This panel covers one side of a six-sided pipe tool and carries its sensors. Origin: centre of its outer face, 165 mm from the tool's axis.

It is bolted to cross-pieces by M5 studs at (±290, ±61). Between these its underside lies on the two rims of a carrier, from y = ±45 to ±58 and out to x = ±283.5, which bear the springs' push. Eight sensor rows, 25 mm apart, stand on 17 mm springs that pass through it at y = ±27.5; their 9 mm plugs pass near the centre line. Spring wells of 36 mm hang in it at x = ±152, each ringed by four 6 mm sliding screws at (±36, ±32). A frame above needs twelve M3, a tray below four.

It moves out 38 mm and must still overlap the end frames, which reach 161 mm from the axis at x = ±396. At mid-length a strap anchor sticks out beyond y = -66, from x = -31 to 17. Each well's spring pushes with 600 N. Wet service, 18 a year.

A folded sheet does it: 316, 2 mm thick, laser cut and braked, with no tool to pay for. Side flanges 590 mm long and 20 mm deep, folded by 60 degrees, stiffen it and follow the six-sided shape.

The ends are folded down as lips, 2 mm clear of the end frames. A 32 mm lip would leave the frame at full stroke, so each has two horns 46 mm deep. They reach 165 + 38 - 46 = 157 mm from the axis and still overlap the frame by 4 mm.

The springs pass through 18 mm holes, with 7 mm of steel left between rows. One window, 194 x 30 mm, passes all eight plugs. The wells get 36.4 mm holes, and the sliding screws 7.5 mm. A notch 64 mm long in one flange clears the strap anchor. Narrow slots at the flanges' ends part them from the flat sheet beyond, so that they fold freely. Barred windows of 70 x 114 mm open both ends.

The model, in FreeCAD:

```python
"""Array panel."""

import math
import FreeCAD as App
import Part
from FreeCAD import Vector

SHEET, BEND_R = 2, 2
CLEARANCE = {3: 3.4, 4: 4.5, 5: 5.5, 6: 6.6, 8: 8.4}
CAGE_L = 800
PANEL_W = 150
FLAT_W, SKIRT_L, SKIRT_W, SKIRT_ANGLE, SKIRT_R = 144, 590, 20, 60, 5
LIP_H, LIP_R = 32, 3
HORN_H, HORN_ROOT_Y, HORN_YS = 46, 52, (57, 66)  # two horns on each lip stay over the end frame at full stroke
RELIEF_W, RELIEF_Y = 3, 67
WINDOW_X, WINDOW_L, WINDOW_W, WINDOW_R, BAR_W = 335, 70, 114, 8, 7
TAB_X, TAB_W, TAB_L = -10, 6, 14
NOTCH_L, NOTCH_Y, NOTCH_R = 64, 66, 2
STUD_X, STUD_Y = 290, 61
ROW_PITCH = 25
ROWS = 8
FRAME_SCREW_XS = (-190, -120, -45, 45, 120, 190)
FRAME_SCREW_Y = 62.5
FRAME_SCREW_D = 3
ROW_XS = [(row - (ROWS - 1) / 2) * ROW_PITCH for row in range(ROWS)]
ROCKER_Y = 27.5
ROW_SPRING_BORE = 18
TRAY_SCREW_X = 50
TRAY_SCREW_Y = 34.5
LEAD_WINDOW = (194, 30, 5)
GUARD_X = 152
GUARD_SCREW_X = 36
GUARD_SCREW_Y = 32
GUARD_SCREW_HOLE_D = 7.5
WELL_D = 36
WELL_PLAY = 0.4

XY = App.Placement()
XZ = App.Placement(Vector(0, 0, 0), App.Rotation(Vector(1, 0, 0), 90))
YZ = App.Placement(Vector(0, 0, 0), App.Rotation(Vector(1, 1, 1), 120))


def polar(radius, angle):
    return radius * math.cos(math.radians(angle)), radius * math.sin(math.radians(angle))


def rounded(points, radii):
    """A polygon face with a radius for each corner; 0 keeps the corner sharp."""
    corners = []
    for i, (p, radius) in enumerate(zip(points, radii)):
        if not radius:
            corners.append((p, p, p))
            continue
        a = (points[i - 1] - p).normalize()
        b = (points[(i + 1) % len(points)] - p).normalize()
        half = a.getAngle(b) / 2
        reach = radius / math.tan(half)
        middle = p + (a + b).normalize() * (radius / math.sin(half) - radius)
        corners.append((p + a * reach, middle, p + b * reach))
    edges = []
    for i, (start, middle, end) in enumerate(corners):
        edges.append(Part.LineSegment(corners[i - 1][2], start).toShape())
        if radii[i]:
            edges.append(Part.Arc(start, middle, end).toShape())
    return Part.Face(Part.Wire(edges))


def rounded_rectangle(x, y, length, width, radius):
    points = [Vector(x + i * length / 2, y + j * width / 2, 0) for i, j in ((-1, -1), (1, -1), (1, 1), (-1, 1))]
    return rounded(points, [radius] * 4)


def slot(x, y, length, width):
    """A slot along y, with its overall length."""
    r = width / 2
    h = length / 2 - r
    a, b = Vector(x + r, y + h, 0), Vector(x - r, y + h, 0)
    c, d = Vector(x - r, y - h, 0), Vector(x + r, y - h, 0)
    return Part.Face(Part.Wire([
        Part.Arc(a, Vector(x, y + h + r, 0), b).toShape(),
        Part.LineSegment(b, c).toShape(),
        Part.Arc(c, Vector(x, y - h - r, 0), d).toShape(),
        Part.LineSegment(d, a).toShape(),
    ]))


def extrude_both(face, amount, plane=XY):
    """Extrude a face drawn in XY by amount each way, then place it on plane."""
    solid = face.translated(Vector(0, 0, -amount)).extrude(Vector(0, 0, 2 * amount))
    return solid.transformed(plane.toMatrix())


def folded(line, thickness=SHEET, radius=BEND_R):
    """The section of a folded sheet that lies to the right of line, with every bend to the right."""
    corners = [Vector(x, y, 0) for x, y in line]
    ways = [(b - a).normalize() for a, b in zip(corners, corners[1:])]
    rights = [Vector(way.y, -way.x, 0) for way in (ways[0], *ways, ways[-1])]
    back = [p + (a + b) * (thickness / (1 + a.dot(b))) for p, a, b in zip(corners, rights, rights[1:])]
    bends = len(line) - 2
    radii = [0] + [radius + thickness] * bends + [0, 0] + [radius] * bends + [0]
    return rounded(corners + back[::-1], radii)


STUDS = [(x * STUD_X, y * STUD_Y) for x in (1, -1) for y in (1, -1)]
FRAME_SCREWS = [(x, y * FRAME_SCREW_Y) for x in FRAME_SCREW_XS for y in (1, -1)]
GUARD_SPOTS = [(end * GUARD_X, 0) for end in (1, -1)]
GUARD_SCREWS = [(x * GUARD_SCREW_X, y * GUARD_SCREW_Y) for x in (1, -1) for y in (1, -1)]
ROCKER_SPOTS = [(0, y * ROCKER_Y) for y in (1, -1)]
ROW_SPRING_SPOTS = [(x, y) for x in ROW_XS for _, y in ROCKER_SPOTS]
TRAY_SCREWS = [(x * TRAY_SCREW_X, y * TRAY_SCREW_Y) for x in (1, -1) for y in (1, -1)]


def window_cuts():
    cuts = []
    for x in (-WINDOW_X, WINDOW_X):
        window = extrude_both(rounded_rectangle(x, 0, WINDOW_L, WINDOW_W, WINDOW_R), SHEET)
        bar = Part.makeBox(WINDOW_L, BAR_W, 2 * SHEET, Vector(x - WINDOW_L / 2, -BAR_W / 2, -SHEET))
        tab = extrude_both(slot(x + TAB_X, -TAB_L / 2 + BAR_W / 2 - 2, TAB_L, TAB_W), SHEET)
        cuts.append(window.cut(bar).cut(tab))
    return cuts


def panel_cuts():
    faces = [slot(x * (SKIRT_L + RELIEF_W) / 2, y * (RELIEF_Y + SKIRT_W), 2 * SKIRT_W, RELIEF_W) for x in (1, -1) for y in (1, -1)]
    faces.append(rounded_rectangle(0, -NOTCH_Y - SKIRT_W, NOTCH_L, 2 * SKIRT_W, NOTCH_R))
    return [extrude_both(face, LIP_H) for face in faces]


def lip_face():
    """An end lip, seen along the pipe; y is the height over the panel's face."""
    half = [(PANEL_W / 2, 0), (PANEL_W / 2, LIP_R - LIP_H), (HORN_YS[1], -HORN_H), (HORN_YS[0], -HORN_H), (HORN_ROOT_Y, -LIP_H)]
    points = [Vector(-x, y, 0) for x, y in half] + [Vector(x, y, 0) for x, y in reversed(half)]
    return rounded(points, [LIP_R if p.y < -1 else 0 for p in points])


def panel_blank():
    skirt = polar(SKIRT_W, -SKIRT_ANGLE)
    ends = extrude_both(folded([(-CAGE_L / 2, -HORN_H), (-CAGE_L / 2, 0), (CAGE_L / 2, 0), (CAGE_L / 2, -HORN_H)]), PANEL_W / 2, XZ)
    ends = ends.common(extrude_both(lip_face(), CAGE_L, YZ))
    ends = ends.cut(Part.makeBox(SKIRT_L, PANEL_W, 2 * SHEET, Vector(-SKIRT_L / 2, -PANEL_W / 2, -SHEET)))
    middle = extrude_both(folded([(-FLAT_W / 2 - skirt[0], skirt[1]), (-FLAT_W / 2, 0), (FLAT_W / 2, 0), (FLAT_W / 2 + skirt[0], skirt[1])]), SKIRT_L / 2, YZ)
    corners = [e for e in middle.Edges if abs(e.Length - SHEET) < 0.01 and e.CenterOfMass.z < skirt[1]]
    middle = middle.makeFillet(SKIRT_R, corners)
    blank = ends.fuse(middle).removeSplitter()
    blank = blank.cut(panel_cuts()).removeSplitter()
    return blank.cut(window_cuts())


def array_holes():
    holes = [extrude_both(rounded_rectangle(0, 0, *LEAD_WINDOW), SHEET)]
    guard_screws = [(x + dx, y + dy) for x, y in GUARD_SPOTS for dx, dy in GUARD_SCREWS]
    for spots, d in (
        (STUDS, CLEARANCE[5]),
        (FRAME_SCREWS, CLEARANCE[FRAME_SCREW_D]),
        (TRAY_SCREWS, CLEARANCE[3]),
        (ROW_SPRING_SPOTS, ROW_SPRING_BORE),
        (GUARD_SPOTS, WELL_D + WELL_PLAY),
        (guard_screws, GUARD_SCREW_HOLE_D),
    ):
        for x, y in spots:
            holes.append(Part.makeCylinder(d / 2, 2 * SHEET, Vector(x, y, -SHEET)))
    return holes


panel = panel_blank().cut(array_holes()).removeSplitter()

result = panel
Part.show(result)
```
